A crank drives this sliding carriage, which pushes the first crossing of a toy's scissor tongue 23 mm out and back in 0.8 s. Take that crossing as the datum, with the slide in mid-stroke: the crank's axis is 4.5 mm ahead and 23.6 mm below, and its 3.5 mm pin, 3 mm long, circles at 11.5 mm radius across the middle plane. A 2 mm steel pin hangs from the crossing, from 2.4 to 7.6 mm below it. Two side walls 25.2 mm apart each carry a pair of ribs that stand 2.5 mm inward; the groove between them is 2.1 mm high, centred 7.5 mm below the datum. At the rear end of the stroke the carriage must press a switch plunger, 10.9 mm to the left at groove height, whose free tip is then 7.8 mm behind the crossing and which has 2 mm of stroke. A jam puts up to 29 N on the crank's pin. 200,000 a year, greased.

The crank pin moves in a circle and the slide in a line, so the part is a yoke: a slot 3.7 mm wide and 27 mm long across the travel, hung under two guide plates.

- **Material.** PA6 is tough and wears well against the acetal and ABS parts that are usual in such a drive.
- **Yoke.** It is 2.5 mm thick with 3.2 mm rims. The loop hangs from its upper end, so a rim sees up to 29 × 23.4/4 = 170 N mm, or 40 MPa, which PA6 carries in an occasional jam.
- **Guides.** The plates are 24.5 mm long and about 2 mm thick at their tips, in grooves of 2.1 mm. The crank pushes up to 28 mm below them. With friction of 0.2, 2 × 0.2 × 28/24.5 = 0.46, below 1, so the slide cannot jam by tilting.
- **Rear end.** It lies 9 mm behind the crossing and presses the plunger by about 1.1 mm.
- **Top.** A 5 mm round post with a 2.1 mm hole takes the steel pin.

The mould parts on the middle plane, with one side core for the hole.

The part in FreeCAD (millimetres):

```python
"""Slider. Carries the first crossing of the tongue; the crank's pin runs in its yoke. X lies along the tongue, from that crossing."""

import math
import FreeCAD as App
import Part
from FreeCAD import Vector


def toward(start, distance, angle):
    """The point (x, z) that lies a distance from start, at an angle above +X."""
    return start[0] + distance * math.cos(math.radians(angle)), start[1] + distance * math.sin(math.radians(angle))


least_draft = 0.6
neck = (17, 44)
tongue_root, tongue_slope = (24, 69.8), 18.5
play = 0.2
pin_d = 2
module = 0.5
large_teeth = 36
ratchet_teeth = 48

crank = toward(neck, module * (large_teeth + ratchet_teeth) / 2, -10)
frame_y = 12.6
link_thick = 2.4
link_gap, link_play = 0.06, 0.1  # the rivet's shoulder sets the gap; the folded scissor multiplies the play 125 times at its tip
crank_throw, mean_pitch, crank_pin_d = 11.5, 17.8, 3.5  # just past full reach the links butt, and take a tug off the crank
link_top = link_gap / 2 + link_thick
slider_pin_length = 10
slide_top, slide_thick, slide_back, slide_front, yoke_thick, yoke_rim = -6.5, 2, 9, 15.5, 2.5, 3.3
tongue = App.Placement(Vector(tongue_root[0], 0, tongue_root[1]), App.Rotation(Vector(0, 1, 0), tongue_slope))
crank_s, _, crank_w = tongue.inverse().multVec(Vector(crank[0], 0, crank[1]))


def post(x, y, z0, z1, d):
    """An upright boss or hole, d across."""
    return Part.makeCylinder(d / 2, z1 - z0, Vector(x, y, z0))


def slab(a0, a1, b0, b1, y1, taper):
    """A rectangular plate from its root at y = 0 along Y to y1, that narrows along the way by the taper."""
    wires = []
    for y in (0, y1):
        d = y * math.tan(math.radians(taper))
        points = [Vector(a0 + d, y, b0 + d), Vector(a1 - d, y, b0 + d), Vector(a1 - d, y, b1 - d), Vector(a0 + d, y, b1 - d)]
        wires.append(Part.makePolygon(points + points[:1]))
    return Part.makeLoft(wires, True, True)


def plate(edges, thick):
    """A plate on an outline in the XZ plane, with its middle at y = 0."""
    face = Part.Face(Part.Wire(edges))
    face.translate(Vector(0, -thick / 2, 0))
    return face.extrude(Vector(0, thick, 0))


slot_s, reach = crank_s - mean_pitch, frame_y - link_play
slot_r = (crank_pin_d + play) / 2

wing = slab(-slide_back, slide_front, slide_top - slide_thick - 0.1, slide_top + 0.1, reach, least_draft)
slider = wing.fuse(wing.mirror(Vector(0, 0, 0), Vector(0, 1, 0)))

yoke_r = slot_r + yoke_rim - play / 2
left, right = slot_s - yoke_r, slot_s + yoke_r
low, high = crank_w - crank_throw, slide_top - 1
yoke = plate([
    Part.LineSegment(Vector(right, 0, low), Vector(right, 0, high)).toShape(),
    Part.LineSegment(Vector(right, 0, high), Vector(left, 0, high)).toShape(),
    Part.LineSegment(Vector(left, 0, high), Vector(left, 0, low)).toShape(),
    Part.Arc(Vector(left, 0, low), Vector(slot_s, 0, low - yoke_r), Vector(right, 0, low)).toShape(),
], yoke_thick)
slider = slider.fuse(yoke)
slider = slider.fuse(post(0, 0, slide_top - 1, -link_top - 0.05, 5))

left, right = slot_s - slot_r, slot_s + slot_r
low, high = crank_w - crank_throw - 0.2, crank_w + crank_throw + 0.2
slot = plate([
    Part.LineSegment(Vector(right, 0, low), Vector(right, 0, high)).toShape(),
    Part.Arc(Vector(right, 0, high), Vector(slot_s, 0, high + slot_r), Vector(left, 0, high)).toShape(),
    Part.LineSegment(Vector(left, 0, high), Vector(left, 0, low)).toShape(),
    Part.Arc(Vector(left, 0, low), Vector(slot_s, 0, low - slot_r), Vector(right, 0, low)).toShape(),
], 2 * yoke_thick)
slider = slider.cut(slot)
slider = slider.cut(post(0, 0, link_top - slider_pin_length - 0.4, 0, pin_d + link_play))

result = slider.removeSplitter()
Part.show(result)
```
